This housing carries the front of a 6 kg servo motor into a robot's gearbox, in oil, and bolts it there; we need 6,000 a year. All depths count from the gearbox's face. The gearbox has a 100 H7 bore, its mouth opened to 106 mm for 2.5 mm, and four M8 on a 130 mm circle; a 107 × 3 O-ring seals the faces. At 50 mm inward a cover with a 76 mm pilot, 8.6 mm long with a 72 × 2 O-ring round it, and three M4 screws on an 86 mm circle closes the end and brings in 2,510 N of radial bearing load. At 14 mm outward the stator's housing joins with a 96 × 3 mm spigot, a 90 × 2 O-ring before it, a 3 mm dowel at (47.5, 18) and four M4 at (±45.6, ±25.9). This joint carries the protective earth, so it must close metal on metal. Inside, a 90.1 mm stack reaches 19 mm inward and 85.4 mm coil heads 31.1 mm. We can't cut a groove in a face close behind a long spigot.

Flange and nose are one piece, so the bearing load goes to the gearbox without a further joint. At 6,000 a year that is a die casting in A380, turned on its fits and left bare.

A parallel pilot of 100 mm, 5 mm long clear of its root fillet, centres the motor; ahead of it the outside tapers to 98.4 mm and leads into the bore. Inside, the bore is 90.3 mm, which clears the stack by 0.1 mm a side and leaves about 4.6 mm of wall.

The O-ring's groove, 109 to 117 mm and 2.3 mm deep, is cast with 3° of draft, as we can't cut it. It squeezes the 3 mm cord by 23 %. The flange is 10 mm thick, cored from behind to a 6 mm web, of which the groove leaves 3.7 mm, with full bosses at the M8 holes.

The cover's threaded holes are 11 mm deep with their points, more than the 8.5 mm lip. Bosses 5 mm high behind the lip keep them blind, so no oil gets through.

The part in build123d (millimetres):

```python
"""Nose."""

from math import cos, hypot, radians, sin, tan
from build123d import *

FLANGE_W, FLANGE_CORNER_D, FLANGE_T, FLANGE_DRAFT = 125, 148, 10, 1.5
FLANGE_PCD, FLANGE_HOLE = 130, 10
GROOVE_ID, GROOVE_OD, GROOVE_DEPTH = 109, 117, 2.3  # the O-ring 107 x 3 is stretched on its inner wall
GROOVE_DRAFT = 3  # the groove is cast, as no cutter reaches it past the nose
STEP_D, STEP_H = 105, 1
FLANGE_RIM, FLANGE_BOSS_R, FLANGE_WEB_T = 4, 9, 6  # its back is cored out
BODY_D = 100
FRAME_Z = 14  # the joint behind the flange
TIE_X, TIE_Y = 45.6, 25.9  # the stator housing's four screws
PAD_R = 5
BLEND_R = 3
JOINT_RING_DEPTH = 1.5
FRONT_SPIGOT_D, FRONT_SPIGOT_L, STACK_PLAY = 96, 3, 0.2  # it centres the nose, and its end presses the O-ring; the stack stands clear
DOWEL_AT = (47.5, 18)
DOWEL_D = 3
DOWEL_OUT = 3.5
DOWEL_PLAY = 0.1
SHRINK_FIT = 0.1
M4_TAP = dict(d=4, drill=3.3, pitch=0.7)
TIE_THREAD = 8.2
TAP_RUNOUT = 1.5
NOSE_D, NOSE_TIP_D, NOSE_Z, NOSE_ROOT_R = 100, 98.4, -50, 1
NOSE_PILOT_L = 6  # parallel, 100 h7 for the gearbox's bore of 100 H7; the cone leads in
NOSE_DRAFT, NOSE_LIP_T, NOSE_MOUTH, NOSE_BOSS, COVER_PILOT_D = 1.2, 8.5, (0.7, 2), (8, 5), 76
PAD_CORE = (2.9, 2.3, 7.5)  # a cored hole in each corner of the pads; one is opened for the dowel
COVER_PCD, COVER_THREAD = 86, 9
FRAME_START_Z = FRAME_Z - FRONT_SPIGOT_L
STATOR_D = 90
STACK_Z = -19


def polar(r, angle):
    return r * cos(radians(angle)), r * sin(radians(angle))


def slope(height, angle):
    return height * tan(radians(angle))


def half_section(points, radii=None):
    """A half section (r, z) to revolve about z; radii: {corner's number: radius}."""
    with BuildSketch() as section:
        Polygon(*points, align=None)
        for k, radius in (radii or {}).items():
            fillet(section.vertices().sort_by_distance((*points[k], 0))[0], radius)
    return Plane.XZ * section.sketch


def tapped(tap, thread):
    """A blind tapped hole from z = 0 toward +z: the thread, the drill's run-out and its point."""
    r, core, depth = tap["d"] / 2, tap["drill"] / 2, thread + TAP_RUNOUT
    with BuildPart() as hole:
        revolve(half_section([(0, 0), (r, 0), (r, thread), (core, thread), (core, depth), (0, depth + slope(core, 20))]), Axis.Z)
    return hole.part


def drilled(d, depth):
    """A blind hole from z = 0 toward +z, with the drill's point."""
    with BuildPart() as hole:
        revolve(half_section([(0, 0), (d / 2, 0), (d / 2, depth), (0, depth + slope(d / 2, 20))]), Axis.Z)
    return hole.part


def facing_front(x, y, z):
    return Pos(x, y, z) * Rot(180, 0, 0)


def corners(x, y):
    return [(x, y), (-x, y), (-x, -y), (x, -y)]


def body_outline(grow, z=0):
    """The stator housing's outline, grown from its size at the joint."""
    with BuildSketch(Plane.XY.offset(z)) as outline:
        Circle(BODY_D / 2 + grow)
        RectangleRounded(2 * (TIE_X + PAD_R + grow), 2 * (TIE_Y + PAD_R + grow), PAD_R + grow)
        fillet([v for v in outline.vertices() if abs(hypot(v.X, v.Y) - BODY_D / 2 - grow) < 1e-4 and abs(v.Y) > 1], BLEND_R - grow)
    return outline.sketch


def body_skin(joint, start, end, angle):
    """A cast length that carries on the stator housing's outline; its draft runs through the joint, where both have one size."""
    with BuildPart() as skin:
        extrude(body_outline(slope(joint - start, angle), start), end - start)
        draft(skin.faces().sort_by(Axis.Z)[1:-1], Plane.XY.offset(start), angle)
    return skin.part


def nose_outline():
    """The nose's turned outside (r, z), from its tip to the flange's face."""
    return [(NOSE_TIP_D / 2 - 0.4, NOSE_Z), (NOSE_TIP_D / 2, NOSE_Z + 0.4), (NOSE_D / 2, -STEP_H - NOSE_PILOT_L), (NOSE_D / 2, -STEP_H),
            (STEP_D / 2, -STEP_H), (STEP_D / 2, 0)]


def nose_bores():
    """The cover's pilot from the front, and from the rear the stator housing's pilot and the stack's room, as (r, z) from each mouth."""
    pilot, seat, room, floor = COVER_PILOT_D / 2, FRONT_SPIGOT_D / 2, (STATOR_D + SHRINK_FIT + STACK_PLAY) / 2, FRAME_START_Z - JOINT_RING_DEPTH
    return ([(pilot + NOSE_MOUTH[0], NOSE_Z), (pilot, NOSE_Z + NOSE_MOUTH[1]), (pilot, NOSE_Z + NOSE_LIP_T + 1)],
            [(seat + 0.3, FRAME_Z), (seat, FRAME_Z - 0.3), (seat, floor), (room + 0.3, floor), (room, floor - 0.3), (room, STACK_Z - 1), (room - 2, STACK_Z - 3)])


def flange_groove(stock=0.0):
    inner, outer, lean = GROOVE_ID / 2, GROOVE_OD / 2, slope(GROOVE_DEPTH + stock, GROOVE_DRAFT)
    with BuildPart() as groove:
        revolve(half_section([(inner - lean, -stock), (outer + lean, -stock), (outer, GROOVE_DEPTH), (inner, GROOVE_DEPTH)], {2: 0.6, 3: 0.6}), Axis.Z)
    return groove.part


def nose_room(stock):
    """The stator's room as cast, round the bosses of the cover's screws behind the lip"""
    mouth, lip, (boss_d, boss_h) = STATOR_D / 2 - 0.25, NOSE_Z + NOSE_LIP_T, NOSE_BOSS
    with BuildPart() as room:
        revolve(half_section([(0, FRAME_Z + stock), (mouth + slope(stock, NOSE_DRAFT), FRAME_Z + stock), (mouth - slope(FRAME_Z - lip, NOSE_DRAFT), lip), (0, lip)]), Axis.Z)
        with Locations((0, 0, lip)), PolarLocations(COVER_PCD / 2, 3):
            Cone(boss_d / 2 + slope(boss_h, 5), boss_d / 2, boss_h, align=(Align.CENTER, Align.CENTER, Align.MIN), mode=Mode.SUBTRACT)
        fillet([e for e in room.edges() if abs(e.bounding_box().size.Z - boss_h) < 0.01 and hypot(e.center().X, e.center().Y) > COVER_PCD / 2], 1)
        fillet(room.faces().sort_by(Axis.Z)[0].edges(), 0.8)
    return room.part


def nose_blank(stock=0.0):
    """Nose and flange as the die forms them; stock lies on the faces that are turned."""
    back = FRAME_Z + stock
    cast = [(NOSE_TIP_D / 2 + stock, NOSE_Z - stock), (NOSE_D / 2 + 1.3 * stock, -STEP_H - stock), (STEP_D / 2 + stock, -STEP_H - stock), (STEP_D / 2 + 1.2 * stock, 0)]
    outside = cast if stock else nose_outline()
    with BuildPart() as blank:
        with BuildSketch(Plane.XY.offset(-stock)) as flange:
            Rectangle(FLANGE_W + 2 * slope(stock, FLANGE_DRAFT), FLANGE_W + 2 * slope(stock, FLANGE_DRAFT))
            Circle(FLANGE_CORNER_D / 2 + slope(stock, FLANGE_DRAFT), mode=Mode.INTERSECT)
            fillet(flange.vertices(), 2.5)
        extrude(amount=FLANGE_T + stock, taper=FLANGE_DRAFT)
        fillet(blank.edges().group_by(Axis.Z)[-1], 0.8)
        with BuildSketch(Plane.XY.offset(FLANGE_T)) as pocket:
            Rectangle(FLANGE_W - 2 * FLANGE_RIM, FLANGE_W - 2 * FLANGE_RIM)
            with PolarLocations(FLANGE_PCD / 2 + FLANGE_BOSS_R, 4, 45):
                SlotCenterToCenter(2 * FLANGE_BOSS_R, 2 * FLANGE_BOSS_R, mode=Mode.SUBTRACT)
            Circle(FLANGE_CORNER_D / 2 - FLANGE_RIM, mode=Mode.INTERSECT)
            fillet([v for v in pocket.vertices() if hypot(v.X, v.Y) > FLANGE_PCD / 2 + 1], 2.5)
        extrude(amount=FLANGE_WEB_T - FLANGE_T, taper=5, mode=Mode.SUBTRACT)
        add(body_skin(FRAME_Z, FLANGE_WEB_T, back, FLANGE_DRAFT))
        fillet(blank.faces().filter_by(Plane.XY).sort_by(Axis.Z)[1].edges(), 1)
        revolve(half_section([(0, outside[0][1]), *outside, (0, 0)], {len(outside) - 2: NOSE_ROOT_R}), Axis.Z)
        add(flange_groove(stock), mode=Mode.SUBTRACT)
        add(nose_room(stock), mode=Mode.SUBTRACT)
        with Locations(*[facing_front(x, y, back) for x, y in corners(*DOWEL_AT)]):
            Cone(PAD_CORE[0] / 2, PAD_CORE[1] / 2, PAD_CORE[2] + stock, align=(Align.CENTER, Align.CENTER, Align.MIN), mode=Mode.SUBTRACT)
    return blank.part


with BuildPart() as nose:
    add(nose_blank())
    for bore in nose_bores():
        revolve(half_section([(0, bore[0][1]), *bore, (0, bore[-1][1])]), Axis.Z, mode=Mode.SUBTRACT)
    with Locations(*[facing_front(*polar(FLANGE_PCD / 2, 45 + 90 * k), 0) for k in range(4)]):
        CounterSinkHole(FLANGE_HOLE / 2, FLANGE_HOLE / 2 + 0.3, FLANGE_T + 1, 90)
    with Locations((0, 0, NOSE_Z)), PolarLocations(COVER_PCD / 2, 3):
        add(tapped(M4_TAP, COVER_THREAD), mode=Mode.SUBTRACT)
    with Locations(*[facing_front(x, y, FRAME_Z) for x, y in corners(TIE_X, TIE_Y)]):
        add(tapped(M4_TAP, TIE_THREAD), mode=Mode.SUBTRACT)
    with Locations(facing_front(*DOWEL_AT, FRAME_Z)):
        add(drilled(DOWEL_D + DOWEL_PLAY, DOWEL_OUT + 1), mode=Mode.SUBTRACT)

result = nose.part
```
